Two motors sit back to back, one above and one below the end of a drone's arm, and this part holds them. The arm is a carbon tube, 60 mm outside, that ends 20 mm beyond the motors' common axis. That axis leans 4 degrees toward the aircraft's middle from square to the tube. Take the point where the axes cross as datum. The motors' feet seat 48 mm above and below it, each with a 37 mm centring bore and four M6 screws on a 52 mm square. A cover fixes to the outer end, 35 mm out, by M4 screws 34 mm above and below centre. Each motor pushes up to 412 N and twists up to 35 N m, normally against the other. Water in the upper motor's foot must get out. 1,200 a year.

Seen along the arm, everything the motors need is one section: a ring round the tube, webs, and a flat deck with two thick lips above and below. So I saw a 77 mm length from a 6061-T6 extrusion with its voids already in it.

The lips are 8.5 mm thick for the M6 threads. Each deck is milled flat and keeps a 36.96 mm spigot, 3 mm high, cut from a ridge on the extrusion.

The lean is made by boring the tube's socket at 4 degrees, which keeps the motor seats parallel. Over the socket's 62 mm the bore drifts 4.3 mm and lies up to 2.9 mm off centre, so the ring is 5 mm taller than wide and still has about 1.9 mm at its thinnest. If one motor stops, 35 N m over that length is under 1 kN at each end.

The tube is glued in, and M6 threads above and below take set screws that pin it. Two 4 mm holes through the upper deck drain the motor.

CAD program (build123d, mm):

```python
"""Motor mount."""

import math
from collections import namedtuple
from build123d import *

X = Vector(1, 0, 0)
Z = Vector(0, 0, 1)
SIDES = (1, -1)
G1 = 33.25  # ISO 228 G1 pipe thread, not used in this part
PITCH = {3: 0.5, 4: 0.7, 5: 0.8, 6: 1.0, 8: 1.25, 10: 1.5, G1: 2.309}
CORE = {**{d: d - pitch for d, pitch in PITCH.items()}, G1: 30.5}  # tap drills
BOND = 0.2  # on the diameter of a bonded socket
Bore = namedtuple("Bore", "at along d depth kind")


def bores(points, along, d, depth, kind="drill"):
    return [Bore(Vector(p), Vector(along).normalized(), d, depth, kind) for p in points]


def rod(at, along, d, length):
    return Solid.make_cylinder(d / 2, length, Plane(Vector(at), z_dir=Vector(along)))


def drilled(table):
    """The room that a table of holes takes; a blind thread has three pitches of core hole under it."""
    rooms = []
    for h in table:
        room = rod(h.at - h.along * 0.3, h.along, h.d, h.depth + (0.3 if "blind" in h.kind else 0.6))
        rooms.append(room.fuse(rod(h.at, h.along, CORE[h.d], h.depth + 3 * PITCH[h.d])) if h.kind == "blind tap" else room)
    return rooms


def outline(points, radius=0, plane=Plane.XY):
    """A closed wire through (u, v) or (u, v, radius), its corners rounded."""
    corners = []
    for k, p in enumerate(points):
        before, here, after = (Vector(*q[:2]) for q in (points[k - 1], p, points[(k + 1) % len(points)]))
        a, b, r = (before - here).normalized(), (after - here).normalized(), p[2] if len(p) > 2 else radius
        half = math.radians(a.get_angle(b)) / 2
        corners.append([here + a * (r / math.tan(half)), here + (a + b).normalized() * (r / math.sin(half) - r), here + b * (r / math.tan(half))] if r else [here])
    edges = []
    for corner, following in zip(corners, corners[1:] + corners[:1]):
        if len(corner) == 3:
            edges.append(Edge.make_three_point_arc(*corner))
        if (following[0] - corner[-1]).length > 1e-6:
            edges.append(Edge.make_line(corner[-1], following[0]))
    return plane.location * Wire(edges)


def shape(points, radius=0, plane=Plane.XY):
    area = sum(p[0] * q[1] - q[0] * p[1] for p, q in zip(points, [*points[1:], points[0]]))
    return Face(outline(points if area > 0 else points[::-1], radius, plane))


def turned(points):
    """A body of revolution about z, from its (radius, z) outline."""
    return Solid.revolve(shape(points, plane=Plane.XZ), 360, Axis.Z)


def four(u, v, z=0):
    return [Vector(a * u, b * v, z) for a in SIDES for b in SIDES]


ROTOR_TILT = 4  # each pair of motors leans toward the middle
ARM_D = 60
MOUNT_X, MOUNT_PIN, MOUNT_SOCKET = (-42, 35), -32, 20
MOUNT_Z, MOUNT_W, MOUNT_LIP, MOUNT_WALL, MOUNT_VOID, MOTOR_SCREW, COVER_SCREW_Z = 48, 32, 8.5, 2.5, 52, 26, 34
BEARING_D = 37
SPIGOT_D, SPIGOT_H = BEARING_D - 0.04, 3
MOUNT_HOLES = [h for s in SIDES for h in bores(four(MOTOR_SCREW, MOTOR_SCREW, s * MOUNT_Z), -Z * s, 6, MOUNT_LIP, "tap") + bores([(MOUNT_PIN, 0, s * MOUNT_Z)], -Z * s, 6, 21.5, "tap")]
MOUNT_DRAINS = bores([(-10, s * 11, MOUNT_Z + SPIGOT_H) for s in SIDES], -Z, 4, SPIGOT_H + MOUNT_WALL)  # the upper motor's tower drains into the voids
MOUNT_END_HOLES = bores([(MOUNT_X[1], 0, s * COVER_SCREW_Z) for s in SIDES], -X, 4, 10, "blind tap")


def motor_mount_profile(stock=0):
    """Webs carry each motor's deck and its two thick lips. With stock it is the extrusion, which has a ridge for the spigots."""
    under, web = MOUNT_Z - MOUNT_LIP, MOTOR_SCREW - 4
    void = [(4.5, 20), (web - MOUNT_WALL, 20), (web - MOUNT_WALL, MOUNT_Z - MOUNT_WALL), (4.5, MOUNT_Z - MOUNT_WALL)]
    with BuildSketch() as profile:
        for s in SIDES:
            add(shape([(a * y, s * z, r) for a in SIDES for y, z, r in [(web, 0, 0), (web, under, 1), (MOUNT_W, under, 1), (MOUNT_W, MOUNT_Z + stock, 0)][::a]]))
            for a in SIDES:
                add(shape([(a * y, s * z) for y, z in void], 1.5), mode=Mode.SUBTRACT)
        SlotOverall(ARM_D + 4 * MOUNT_WALL, ARM_D + 2 * MOUNT_WALL, rotation=90)
        if stock:
            with Locations((0, MOUNT_Z + SPIGOT_H / 2), (0, -MOUNT_Z - SPIGOT_H / 2)):
                Rectangle(BEARING_D + 2, SPIGOT_H)
        Circle(MOUNT_VOID / 2, mode=Mode.SUBTRACT)
    return profile.sketch


profile = motor_mount_profile()
r, tube_way = SPIGOT_D / 2, X.rotate(Axis.Y, ROTOR_TILT)
spigot = turned([(0, MOUNT_Z), (r, MOUNT_Z), (r, MOUNT_Z + SPIGOT_H - 0.5), (r - 0.5, MOUNT_Z + SPIGOT_H), (0, MOUNT_Z + SPIGOT_H)])
with BuildPart() as part:
    with BuildSketch(Plane.YZ.offset(MOUNT_X[0])):
        add(profile)
    extrude(amount=MOUNT_X[1] - MOUNT_X[0])
    add(rod(tube_way * MOUNT_SOCKET, -tube_way, ARM_D + BOND, 90), mode=Mode.SUBTRACT)
    add([spigot, Rot(180, 0, 0) * spigot])
    add(drilled(MOUNT_HOLES + MOUNT_DRAINS + MOUNT_END_HOLES), mode=Mode.SUBTRACT)

result = part.part
```
